- It carries a satellite antenna above a drone's arm.
- Datum: the top face of a collar on the arm, z = 0. The collar has a 6.1 mm hole down the middle, and the arm's surface lies 10 mm below the datum.
- Antenna: 32 g, 48 mm across and 44 mm high, with an M5 socket 10 mm deep in its flat underside.
- Propeller tips pass 12 mm outside the antenna's edge and reach 47 mm above the datum. The antenna's underside must stand above them.
- Load: a 50 N sideways knock at the middle of the antenna, when the drone is carried or loaded.
- Outdoors, rinsed daily, with constant vibration.
- 2,000 a year.

The knock decides the material. With the antenna's underside at 51 mm, 4 mm above the blade tips, its middle is 73 mm above the collar. There 50 N makes 3.65 N m, or 172 MPa in a 6 mm rod. Aluminium 7075-T6 carries that with a good margin, and bright bar of that size needs turning only at its ends.

The foot is a plain spigot 9.5 mm long, bonded in the collar's hole and ending 0.5 mm above the arm. A thread there would cut the section just where the rod bends most.

At the top is an M5 stud 8 mm long, including a 2 mm relief 3.8 mm across. The relief lets the antenna screw down onto the full 6 mm shoulder. Even without help from the shoulder, the relief sees about 200 MPa in the same knock. The mast is anodised, with the thread masked.

CAD program (CadQuery, mm):

```python
"""Mast. Its plain foot is bonded in the collar, so that no thread lies where it bends most"""

import cadquery as cq

MAST_D = 6
MAST_FOOT = 31
MAST_TOP = 82

MAST_L, MAST_SPIGOT, MAST_STUD, MAST_THREAD = MAST_TOP - MAST_FOOT, 9.5, 8, 5
MAST_END = [(1.9, 0), (MAST_THREAD / 2, -0.6), (MAST_THREAD / 2, 2 - MAST_STUD), (1.9, 2 - MAST_STUD), (1.9, -MAST_STUD), (MAST_D / 2, -MAST_STUD)]  # the stud with its relief, from the tip

r, tip = MAST_D / 2, MAST_L + MAST_STUD
result = (
    cq.Workplane("XZ")
    .polyline([
        (0, -MAST_SPIGOT),
        (r - 0.5, -MAST_SPIGOT),
        (r, 0.5 - MAST_SPIGOT),
        *[(x, tip + z) for x, z in MAST_END[::-1]],
        (0, tip),
    ])
    .close()
    .revolve(360, (0, 0, 0), (0, 1, 0))
)
```
